- Job: shield the open gap between a fixed gear and the turning neck below it, at the shoulder of a ceiling-mounted robot arm (IP54, indoors).
- Datum: underside of the mounting plate, z = 0, on the joint's axis.
- Plate: four M4 threads, 9 mm deep, on Ø136, at 45° to the arm's zero direction. Beside each, 67 mm from the axis and 8.5 mm off the thread's radial line, a panel screw with a Ø7.5 washer goes up into the plate; keep its way free.
- Gear: Ø110 down to z = −20.
- Neck: top edge at z = −29, Ø110 there, widening to Ø117 at z = −104. It turns 225° either way and must never touch.
- A cover on the arm sweeps past outside; stay within 80 mm of the axis.
- The fitter needs a visible zero reference on the side at 90° to the arm, to line up with a dot on the neck.
- No load but its own weight. 150 a year.

The skirt carries nothing, but has to reach past a turning edge without touching it. I make it a plain tube, Ø119 outside with a 2.5 mm wall. That leaves 2 mm round the gear and about 1.8 mm round the neck. At 34 mm long it overlaps the neck's top edge by 5 mm, so splashes and dust meet a labyrinth, with no rubbing seal.

Four ears, 2 mm thick and 8 mm wide, reach out to the threads on Ø136. They end 72 mm from the axis, inside the 80 mm allowed. The screws go in from below, outside the tube, where a driver has room. The washer of the panel screw beside each ear sets its width: at 9 mm the ear would clear it by only 8.5 − 4.5 − 3.75 = 0.25 mm, and the skirt can shift by as much in its Ø4.5 holes. At 8 mm the gap is 8.5 − 4 − 3.75 = 0.75 mm, three times that shift, and the ear still carries the whole of the screw's Ø7 head.

A thin ring with ears would waste most of a turned blank, and 150 a year don't justify a mould. Printed PA12 gives tube and ears in one piece, which is then painted. A Ø2 dimple, 4 mm above the lower rim, is the zero mark.

CAD program (FreeCAD, mm):

```python
"""Shoulder skirt."""

import math
import FreeCAD as App
import Part
from FreeCAD import Vector

SKIRT_D, SKIRT_H = 119, 34                  # outside diameter and height
CLEAR = {3: 3.4, 4: 4.5, 5: 5.5}


def ring_of(count, diameter, start=0.0, x=0.0):
    """Points evenly spaced on a circle about (x, 0)."""
    turns = [math.radians(start + 360 * k / count) for k in range(count)]
    return [(x + diameter / 2 * math.cos(a), diameter / 2 * math.sin(a)) for a in turns]


MARK_D, MARK_DEPTH, MARK_OFF = 2, 0.5, 4    # zero mark: diameter, depth at full diameter, height above the lower rim
COVER_WALL = 2.5
EAR_T = 2

SKIRT_SCREWS = ring_of(4, 136, 45)


def rounds(points, d, low, high):
    """Upright cylinders between two heights."""
    return [Part.makeCylinder(d / 2, high - low, Vector(x, y, low)) for x, y in points]


AXIS = [(0, 0)]


def slot(length, width, z, height, turn):
    """An upright slot about the axis, with its length between the centres of its ends."""
    a, r = length / 2, width / 2
    outline = Part.Wire([
        Part.LineSegment(Vector(-a, -r, z), Vector(a, -r, z)).toShape(),
        Part.Arc(Vector(a, -r, z), Vector(a + r, 0, z), Vector(a, r, z)).toShape(),
        Part.LineSegment(Vector(a, r, z), Vector(-a, r, z)).toShape(),
        Part.Arc(Vector(-a, r, z), Vector(-a - r, 0, z), Vector(-a, -r, z)).toShape(),
    ])
    solid = Part.Face(outline).extrude(Vector(0, 0, height))
    solid.rotate(Vector(0, 0, 0), Vector(0, 0, 1), turn)
    return solid


def zero_mark(r, z):
    """A dot on the +Y side, at 90° to the arm. With the marks in line, the motor's encoder tells the exact zero."""
    inward = Vector(0, -1, 0)
    dot = Part.makeCylinder(MARK_D / 2, MARK_DEPTH + 1, Vector(0, r + 1, z), inward)
    point = Part.makeCone(MARK_D / 2, 0, MARK_D / 2 * math.tan(math.radians(31)), Vector(0, r - MARK_DEPTH, z), inward)
    return dot.fuse(point)


part = rounds(AXIS, SKIRT_D, -SKIRT_H, 0)[0]
ears = [slot(2 * math.hypot(*SKIRT_SCREWS[0]), 8, -EAR_T, EAR_T, turn) for turn in (45, -45)]     # narrow enough to pass the panel screws' washers
part = part.multiFuse(ears).removeSplitter()
part = part.cut(rounds(AXIS, SKIRT_D - 2 * COVER_WALL, -SKIRT_H, 0)[0])
for hole in rounds(SKIRT_SCREWS, CLEAR[4], -EAR_T, 0):
    part = part.cut(hole)
part = part.cut(zero_mark(SKIRT_D / 2, MARK_OFF - SKIRT_H))

result = part.removeSplitter()
Part.show(result)
```
